We need the upper deck of a small quadcopter, the one that the battery rides on. Measure from the rotors' middle, nose toward -y.

It rests on eight 5 mm posts with M3 threads at (±14.2, -110.5), (±17.8, -64), (±17, 7) and (±13.5, 49.5). The 0.5 kg battery has two round keys of 9.5 mm at (0, -97) and (0, -3), and is held by a 20 mm strap that goes round battery and deck at y = -30. It lies on a 2 mm rubber pad, 28 mm wide, which is glued to the deck between the posts' screw heads; these stand 1.65 mm high. At full thrust it presses with 42 N. Its leads, a bundle 12 mm wide, come down through the deck between y = 23 and 34. Two camera brackets stand under the nose, with tabs 8 x 2 mm, 1.8 high, at x = ±10.5, y = -102. The propellers, 179 mm across, turn about (±110, ±94.5), with their blade tips 8 mm below the deck. Keep it light; it comes off for repairs to the boards. Yearly need: 6,000.

The load is small and weight counts, so this deck is 2 mm phenolic laminate, about half the density of aluminium. It is routed from sheet; all features are plain cut-outs.

The longest span between posts is 71 mm. With the whole 42 N at its middle, the 37 mm waist sees 745 N mm / 24.7 mm³ = 30 MPa, well under the laminate's bending strength of around 100.

The waist is 24 mm long and keeps the strap from sliding fore or aft. The keys have 10 mm holes, 0.25 mm clear all round. Behind y = 18 the plate splits into two rails that run to the rear posts, and the leads pass between them. The bracket slots are 2.2 mm wide with round ends, longer than the tabs, so square corners fit. Four 22 x 7 mm slots take out weight; where they meet the waist the stress is again about 30 MPa.

The model, in build123d:

```python
"""Top plate."""

from build123d import *

SIDES = (1, -1)
TOP_T = 2
M3_CLEAR = 3.4
TAIL_X, TAIL_Y, EAR_R = 13.5, 49.5, 4.2
POST_ROWS = [(14.2, -110.5), (17.8, -64), (17, 7), (TAIL_X, TAIL_Y)]  # 5 clear of the blade tips
POSTS = [(s * x, y) for x, y in POST_ROWS for s in SIDES]
KEYS = [(0, -97), (0, -3)]
KEY_HOLE = 10
VENTS, VENT_SIZE = [(s * 6, y) for s in SIDES for y in (-78, -50)], (22, 7)
NOSE_Y, RAIL_IN, RAIL_OUT, RAIL_START, DECK_HALF = -114, 8.5, 17.5, 18, 22
CAMERA_W = 19
CAMERA_Y = -102
CHEEK_T = 2
TAB_L = 8
SLOT_PLAY = 0.2
CHEEK_X = CAMERA_W / 2 + CHEEK_T / 2
STRAP_Y = -30
STRAP_W = 20
WAIST_HALF = 18.5


def both_sides(half):
    """The corners of a symmetric outline from those of its right half."""
    return half + [(-x, y, r) for x, y, r in reversed(half)]


def outline(corners):
    """A face through corners (x, y, radius)."""
    with BuildSketch() as sketch:
        Polygon(*[(x, y) for x, y, _ in corners], align=None)
        for x, y, r in corners:
            if r:
                fillet(sketch.vertices().sort_by_distance((x, y, 0))[0], r)
    face = sketch.face()
    return face if face.normal_at().Z > 0 else -face


def cheek_slots():
    with Locations(*[(s * CHEEK_X, CAMERA_Y) for s in SIDES]):
        SlotCenterToCenter(TAB_L - 0.6, CHEEK_T + SLOT_PLAY, rotation=90, mode=Mode.SUBTRACT)


def tail_ear():
    return [(RAIL_OUT, 22, 20), (TAIL_X + EAR_R, TAIL_Y + EAR_R, 4.1), (TAIL_X - EAR_R, TAIL_Y + EAR_R, 4.1)]


def vents():
    with Locations(*VENTS):
        SlotOverall(*VENT_SIZE, rotation=90, mode=Mode.SUBTRACT)


notch = STRAP_W / 2 + 2
waist = [(20, NOSE_Y, 4), (20, -88, 20), (DECK_HALF, -78, 20), (DECK_HALF, STRAP_Y - notch - 3, 3), (WAIST_HALF, STRAP_Y - notch, 2),
         (WAIST_HALF, STRAP_Y + notch, 2), (DECK_HALF - 0.5, STRAP_Y + notch + 3, 3), (DECK_HALF - 0.5, 8, 15)]
shape = outline(both_sides(waist + tail_ear() + [(RAIL_IN, RAIL_START, 5)]))
with BuildPart() as part:
    with BuildSketch():
        add(shape)
        with Locations(*POSTS):
            Circle(M3_CLEAR / 2, mode=Mode.SUBTRACT)
        with Locations(*KEYS):
            Circle(KEY_HOLE / 2, mode=Mode.SUBTRACT)
        vents()
        cheek_slots()
    extrude(amount=TOP_T)

result = part.part
```
